This foot carries a six-axis robot arm and houses its cable entry. Heights are from the floor, radii from the upright axis. Four M16 anchors stand on a 335 mm square, with two 12 mm dowels at (130, 170) and (−130, −170). The turning joint's reducer needs a 180 mm recess with its floor at 62 mm, nine M12 screws from below on a 123 mm circle, and a 54 mm cable way on the axis. With X forward, the reducer's 10 mm dowel stands 12 mm proud at (−61.5, 0), and its old grease leaves at (−10.7, −60.6). A guard tube's collar, 72 mm across and 4 thick, lies sunk under the reducer; two M5 screws, 78 mm apart, hold the harness clamp below. The cable box needs an M6 earth point. The turret turns above 195 mm and, within radius 163, inside the base. Its 30 mm stop pin, at radius 198, hangs down to 172 mm and must be caught at 171.5° each way, with up to 48 kN. A connector plate, 136 × 304 mm, closes the back 300 mm behind the axis, centred 79 mm up. A 362 mm round cover closes the underside. Tilt reaches 3,900 N m. Coolant splashes it. 400 a year.

Tilt puts about 3,900 / (2 × 0.335) = 5.8 kN on each of two anchors, so stiffness and the stop decide more than strength. I choose ductile iron, sand cast with one core: it forms drum, cable box and stop in one piece, and stands a blow.

A 390 mm square plate, 20 thick, carries a drum of 360 mm. Inside, a deck 14 mm thick grows to 20 under the reducer, where the M12 heads bear on a milled face. The box at the back has a roof of 9 mm and a window of 102 × 256 for wiring.

The stop block is about 28 mm wide, which gives the 171.5°. At 170 mm height it sees 48 kN × 20 mm, about 150 MPa; below that it flares into the box roof. Two drains at deck level let splashed coolant out of the drum. Four M12 threads take lifting eyes.

The part in FreeCAD (millimetres):

```python
"""Base."""

import math

import FreeCAD as App
import Part
from FreeCAD import Vector

DRAFT, STOCK = 1.5, 3  # of the sand castings
LEAD = 0.8
POINT = 140  # drills
PITCH = {3: 0.5, 4: 0.7, 5: 0.8, 6: 1, 8: 1.25, 10: 1.5, 12: 1.75, 16: 1.5, 20: 1.5, 25: 1.5}
CLEAR = {3: 3.4, 4: 4.5, 5: 5.5, 6: 6.6, 8: 9, 10: 11, 12: 13.5}
DOWEL_PLAY = 0.02
DOWEL_SLOT = 2
EARTH_PAD = 20
EARTH_THREAD = 11


def up(z, x=0, y=0):
    return App.Placement(Vector(x, y, z), App.Rotation())


def down(z, x=0, y=0):
    return App.Placement(Vector(x, y, z), App.Rotation(Vector(1, 0, 0), 180))


def back(x, y=0, z=0):
    """Looks toward -X; its own x and y are Z and Y."""
    return App.Placement(Vector(x, y, z), App.Rotation(Vector(0, 1, 0), -90))


def polar(r, angle, at=(0, 0)):
    return (at[0] + r * math.cos(math.radians(angle)), at[1] + r * math.sin(math.radians(angle)))


def ring(d, count, start=0, at=(0, 0)):
    return [polar(d / 2, start + 360 * k / count, at) for k in range(count)]


def paired(points):
    """Points and their mirror images about x, in order round an outline."""
    return [*points, *[(p[0], -p[1], *p[2:]) for p in reversed(points) if p[1]]]


def grid(dx, dy, at=(0, 0)):
    return [(at[0] + i * dx / 2, at[1] + j * dy / 2) for i, j in ((1, 1), (-1, 1), (-1, -1), (1, -1))]


def outline(corners, inset=0):
    """A face through corners (x, y), or (x, y, radius) where they are rounded; inset moves its sides inward."""
    around = list(zip(corners[-1:] + corners[:-1], corners, corners[1:] + corners[:1]))
    area = sum(a[0] * b[1] - a[1] * b[0] for a, b, _ in around)
    turns = []
    for a, b, c in around:
        p = Vector(b[0], b[1], 0)
        r = b[2] if len(b) > 2 else 0
        u = (Vector(a[0], a[1], 0) - p).normalize()
        v = (Vector(c[0], c[1], 0) - p).normalize()
        half = u.getAngle(v) / 2
        middle = (u + v).normalize()
        if inset:
            shift = inset if v.cross(u).z * area > 0 else -inset
            p = p + middle * (shift / math.sin(half))
            r = r - shift if r else 0
        if r:
            turns.append((p + u * (r / math.tan(half)), p + middle * (r / math.sin(half) - r), p + v * (r / math.tan(half))))
        else:
            turns.append((p,))
    edges = []
    for turn, following in zip(turns, turns[1:] + turns[:1]):
        if len(turn) > 1:
            edges.append(Part.Arc(*turn).toShape())
        if (following[0] - turn[-1]).Length > 1e-6:
            edges.append(Part.LineSegment(turn[-1], following[0]).toShape())
    return Part.Face(Part.Wire(edges))


def oblong(dx, dy, r, at=(0, 0)):
    """Corners of a rounded rectangle."""
    return [(*p, r) for p in grid(dx, dy, at)]


def disc(d, at=(0, 0)):
    return Part.Face(Part.Wire(Part.Circle(Vector(*at, 0), Vector(0, 0, 1), d / 2).toShape()))


def slot(length, d, at):
    return outline(oblong(length + d, d, d / 2, at))


def revolved(profile, at=App.Placement()):
    """Revolves corners (radius, height) about the normal of a plane."""
    face = outline(profile)
    face.rotate(Vector(0, 0, 0), Vector(1, 0, 0), 90)
    return face.revolve(Vector(0, 0, 0), Vector(0, 0, 1), 360).transformed(at.toMatrix())


def prism(face, at, height):
    return face.extrude(Vector(0, 0, height)).transformed(at.toMatrix())


def drafted(corners, at, above, below=0, rounds=0, taper=DRAFT):
    """A solid that narrows away from its parting plane; rounds: the radius of its upper edges."""
    halves = []
    for height, r in ((above, rounds), (-below, 0)):
        if height:
            end = outline(corners, abs(height) * math.tan(math.radians(taper)))
            end.translate(Vector(0, 0, height))
            half = Part.makeLoft([outline(corners).OuterWire, end.OuterWire], True, True)
            if r:
                half = half.makeFillet(r, [e for e in half.Edges if abs(e.CenterOfMass.z - height) < 0.001])
            halves.append(half)
    body = halves[0].fuse(halves[1]) if halves[1:] else halves[0]
    return body.transformed(at.toMatrix())


def blended(a, b, radius, above=-1000):
    """Two bodies joined by a fillet, where they meet above a height."""
    joined = a.fuse(b).removeSplitter()
    old = Part.makeCompound(a.Edges + b.Edges)
    seam = []
    for edge in joined.Edges:
        middle = edge.valueAt((edge.FirstParameter + edge.LastParameter) / 2)
        if middle.z > above and Part.Vertex(middle).distToShape(old)[0] > 0.01:
            seam.append(edge)
    return joined.makeFillet(radius, seam)


def drill_of(d, depth, kind):
    """Diameter and full depth of the drill that opens these holes."""
    if kind == "tapped":
        return round(d - PITCH[d], 2), depth + 2 * PITCH[d]
    return (round(d - 0.2, 1), depth + (kind == "reamed")) if "reamed" in kind else (d, depth)


def seat(plane, d, depth, lead=LEAD):
    r = d / 2
    mouth = [(r + lead, 0), (r, -lead)] if lead else []
    return revolved([(0, 1), (r + lead, 1), *mouth, (r, -depth), (0, -depth)], plane)


def holes(plane, points, d, depth, kind="drilled"):
    r = d / 2
    drill, full = drill_of(d, depth, kind)
    pilot = [(drill / 2, -depth), (drill / 2, -full)] if full > depth else []
    tip = (0, -full - drill / 2 / math.tan(math.radians(POINT / 2)))
    profile = [(0, 2), (r, 2), (r, -depth), *pilot, tip]
    return [revolved(profile, plane * up(0, *p)) for p in points]


def zero_hole(plane):
    """Each link has one beside its neighbour's: a two-pin gauge drops in at the joint's zero"""
    return holes(plane, [(0, 0)], 4, 5, "jig-reamed")


def earth_pad(plane):
    """Spot-faced, and left bare when the casting is painted."""
    return prism(disc(EARTH_PAD), plane, STOCK + 1)


RV_OUTPUT, RV_OUT_HOLES = 180, ring(123, 9)
DOWEL_D, DOWEL_LENGTH, DOWEL_AT, DOWEL_DEPTH = 10, 24, (-61.5, 0), 12
RV_PILOT = 5


def dowel_slot(plane):
    """In the link that lies on an RV output"""
    depth = DOWEL_LENGTH - DOWEL_DEPTH + 0.5
    return prism(slot(DOWEL_SLOT, DOWEL_D + DOWEL_PLAY, DOWEL_AT), plane * up(-depth), depth)


PLATE, PLATE_TOP, BASE_PARTING = 390, 20, 8
ANCHORS, ANCHOR_HOLE, EYES = grid(335, 335), 18, grid(296, 396)  # M16 anchor bolts, M12 lifting eyes
DOWELS = [(130, 170), (-130, -170)]
DRUM_FOOT, DRUM_TOP_R, DRUM_BORE, DRUM_TOP = 180, 176, 166, 193
DECK_UNDER, DECK_TOP, J1_SEAT, J1_HEADS = 44, 58, 62, 42
BOX_BACK, BOX_HALF, BOX_NECK, BOX_TOP, BOX_WALL = -300, 158, 116, 150, 9
BOX_MIDDLE, WINDOW = 79, (102, 256)  # the window behind the connector plate
PANEL_SCREWS = [(z, y) for z in (-60, 60) for y in (-140, -47, 47, 140)]
STOP_R, STOP_HALF, STOP_TOP, STOP_FOOT = (170, 214), 14, 190, (32, 170)  # the block that J1's stop pin meets; half width and top of its blend into the box
FLOOR_RECESS, FLOOR_SCREWS, SILL = (364, 8), ring(348, 12, 15), 22  # the bottom cover; a sill keeps its threads blind under the cables
TUBE_ID = 54
TUBE_COLLAR = (72, 4)
FOOT_SCREWS = [(0, 39), (0, -39)]  # they hold the harness clamp under the deck
BASE_EARTH = back(-262, 108, 36) * App.Placement(Vector(0, 0, 0), App.Rotation(Vector(0, 1, 0), 30))
EARTH_BOSS = (26, 26, 43)  # on a boss that looks up at the window and ends under the terminal's barrel
J1_OUTLET, OUTLET_RING = polar(61.5, 260), (10, 2)  # old grease leaves under the reducer, by a hose to the connector plate
DRAINS = [
    App.Placement(Vector(*polar(DRUM_FOOT, a), DECK_TOP + 5.5), App.Rotation(Vector(0, 0, 1), Vector(*polar(1, a), 0)))
    for a in (60, 110)
]  # on the far side, level with the deck
BASE_JIG = {
    "connector plate screws": holes(back(BOX_BACK, 0, BOX_MIDDLE), PANEL_SCREWS, 5, 12, "tapped"),
    "earth screw": holes(BASE_EARTH, [(0, 0)], 6, EARTH_THREAD, "tapped"),
    "drains": [hole for at in DRAINS for hole in holes(at, [(0, 0)], 10, 26)],
    "J1 zero hole": zero_hole(back(-STOP_R[1], 0, STOP_TOP - 12)),
}
BASE_CUTS = {
    "foot": prism(outline(oblong(PLATE + 50, PLATE + 90, 40)).cut(disc(2 * DRUM_BORE - 70)), down(0), STOCK),
    "seat of the screw heads": prism(disc(154).cut(disc(30)), down(J1_HEADS), STOCK),
    "anchor seats": [prism(disc(34, p), up(PLATE_TOP - 2), 6) for p in ANCHORS],
    "rim": prism(disc(2 * DRUM_TOP_R + 50).cut(disc(2 * DRUM_BORE - 40)), up(DRUM_TOP), STOCK),
    "top of the reducer seat": prism(disc(RV_OUTPUT + 40).cut(disc(30)), up(J1_SEAT + RV_PILOT), STOCK),
    "J1 dowel slot": dowel_slot(up(J1_SEAT)),
    "seat of the connector plate": prism(
        outline(oblong(190, 2 * BOX_HALF + 60, 30)).cut(outline(oblong(WINDOW[0] - 30, WINDOW[1] - 30, 10))),
        back(BOX_BACK, 0, BOX_MIDDLE),
        2 * STOCK + 1,
    ),
    "earth pad": earth_pad(BASE_EARTH),
    "recess of the bottom cover": seat(down(0), *FLOOR_RECESS, 0),
    "reducer seat": seat(up(J1_SEAT + RV_PILOT), RV_OUTPUT, RV_PILOT),
    "recess of the guard tube": seat(up(J1_SEAT), *TUBE_COLLAR, 0.5),
    "cable way": seat(up(J1_SEAT - TUBE_COLLAR[1]), TUBE_ID, J1_SEAT - J1_HEADS, 0),
    "recess of the outlet's O-ring": seat(up(J1_SEAT, *J1_OUTLET), OUTLET_RING[0] + 2 * OUTLET_RING[1], 1.55, 0),
    "grease outlet": holes(down(J1_HEADS), [(J1_OUTLET[0], -J1_OUTLET[1])], 10, J1_SEAT - J1_HEADS - 2, "tapped"),
    "harness clamp screws": holes(down(J1_HEADS), FOOT_SCREWS, 5, 12, "tapped"),
    "bottom cover screws": holes(down(FLOOR_RECESS[1]), FLOOR_SCREWS, 5, 7, "tapped"),
    "anchor holes": holes(down(0), ANCHORS, ANCHOR_HOLE, PLATE_TOP + 1),
    "dowel holes": holes(down(0), [(x, -y) for x, y in DOWELS], 12, 14, "reamed"),
    "threads for lifting eyes": holes(down(0), EYES, 12, PLATE_TOP + 4, "tapped"),
    "reducer screws": holes(up(J1_SEAT), RV_OUT_HOLES, CLEAR[12], J1_SEAT - J1_HEADS + 1),
    **BASE_JIG,
}


def base_blank():
    half, lug = PLATE / 2, EYES[0]
    side = [(half, -half, 9), (lug[0] + 30, -half, 12), (lug[0] + 14, -lug[1] - 15, 24), (lug[0] - 14, -lug[1] - 15, 24), (lug[0] - 32, -half, 24)]
    side += [(-x, y, r) for x, y, r in reversed(side)]
    box = [(BOX_BACK - 2 * STOCK, BOX_HALF, 10), (-208, BOX_HALF, 24), (-192, BOX_NECK, 18), (-100, BOX_NECK, 12)]
    drum = revolved([(0, 0), (DRUM_FOOT, 0), (DRUM_TOP_R, DRUM_TOP + STOCK), (0, DRUM_TOP + STOCK)])
    blank = drafted(paired(side), up(BASE_PARTING), PLATE_TOP - BASE_PARTING, BASE_PARTING + STOCK, 3)
    skirt = revolved([(0, PLATE_TOP - 3), (DRUM_FOOT + 11, PLATE_TOP - 3), (DRUM_FOOT, PLATE_TOP + 3, 10), (DRUM_FOOT - 2, PLATE_TOP + 20), (0, PLATE_TOP + 20)])
    housing = blended(drum, drafted(paired(box), up(BASE_PARTING), BOX_TOP - BASE_PARTING, 0, 6, 1.2), 8, PLATE_TOP)
    stop = drafted(oblong(STOP_R[1] - STOP_R[0] + 4, 2 * STOP_HALF + 2, 6, (-sum(STOP_R) / 2 + 1, 0)), up(BOX_TOP - 4), STOP_TOP - BOX_TOP + 4, 0, 4)
    sections = []
    for z, width, less in ((BOX_TOP - 4, STOP_FOOT[0], 0), (STOP_FOOT[1], STOP_HALF - 1, 3)):
        section = outline(oblong(STOP_R[1] - STOP_R[0] - less, 2 * width, 8, (-sum(STOP_R) / 2 + 2, 0)))
        section.translate(Vector(0, 0, z))
        sections.append(section.OuterWire)
    stop_foot = Part.makeLoft(sections, True)
    for body in (skirt, housing, stop, stop_foot):
        blank = blank.fuse(body).removeSplitter()
    pad = J1_SEAT + RV_PILOT + STOCK
    bore = revolved([(0, pad), (101, pad), (104, DECK_TOP, 4), (DRUM_BORE - 3, DECK_TOP, 8), (DRUM_BORE, DRUM_TOP + 2 * STOCK), (0, DRUM_TOP + 2 * STOCK)])
    return blank.cut(bore).removeSplitter()


def base_prints():
    return [
        revolved([(0, -STOCK), (DRUM_BORE, -STOCK), (DRUM_BORE - 2, -30), (0, -30)]),
        revolved([(0, J1_SEAT), (25, J1_SEAT), (23.5, J1_SEAT + 30), (0, J1_SEAT + 30)]),
        drafted(oblong(42, WINDOW[1] + 10, 0, (BOX_BACK - 21.5, 0)), up(BASE_PARTING), BOX_MIDDLE + WINDOW[0] / 2 - BASE_PARTING + 4, 0, taper=1.1),
    ]


def base_core():
    room = [(BOX_BACK + 16, BOX_HALF - BOX_WALL - 2, 6), (-215, BOX_HALF - BOX_WALL - 2, 14), (-199, BOX_NECK - BOX_WALL - 2, 27), (-100, BOX_NECK - BOX_WALL - 2)]
    core = prism(outline(paired(room)), up(BASE_PARTING + BOX_WALL), BOX_TOP - BASE_PARTING - 2 * BOX_WALL)
    core = core.cut(revolved([(0, DECK_UNDER - 1), (DRUM_TOP_R + 1, DECK_UNDER - 1, 8), (DRUM_TOP_R - 1, BOX_TOP), (0, BOX_TOP)]))
    core = core.cut(revolved([(0, 0), (DRUM_FOOT + 22, 0), (DRUM_FOOT + 2, SILL, 4), (0, SILL)]))
    x, y = BASE_EARTH.Base.x, BASE_EARTH.Base.y
    boss = prism(outline(oblong(*EARTH_BOSS[:2], 3, (x + 4, y))), up(BASE_PARTING), EARTH_BOSS[2] - BASE_PARTING)
    above = Part.makeBox(200, 200, 200, Vector(-100, -100, STOCK)).transformed(BASE_EARTH.toMatrix())
    core = core.cut(boss.cut(above))
    under = revolved([(0, -STOCK), (DRUM_BORE, -STOCK), (DRUM_BORE, DECK_UNDER, 8), (80, DECK_UNDER, 4), (73, J1_HEADS - STOCK), (25, J1_HEADS - STOCK), (25, J1_SEAT), (0, J1_SEAT)])
    window = prism(outline(oblong(*WINDOW, 12)), back(BOX_BACK + 20, 0, BOX_MIDDLE), 40)
    for body in (under, window, *base_prints()):
        core = core.fuse(body).removeSplitter()
    return core


base = base_blank().cut(base_core()).removeSplitter()
for tools in BASE_CUTS.values():
    base = base.cut(tools)

result = base.removeSplitter()
Part.show(result)
```
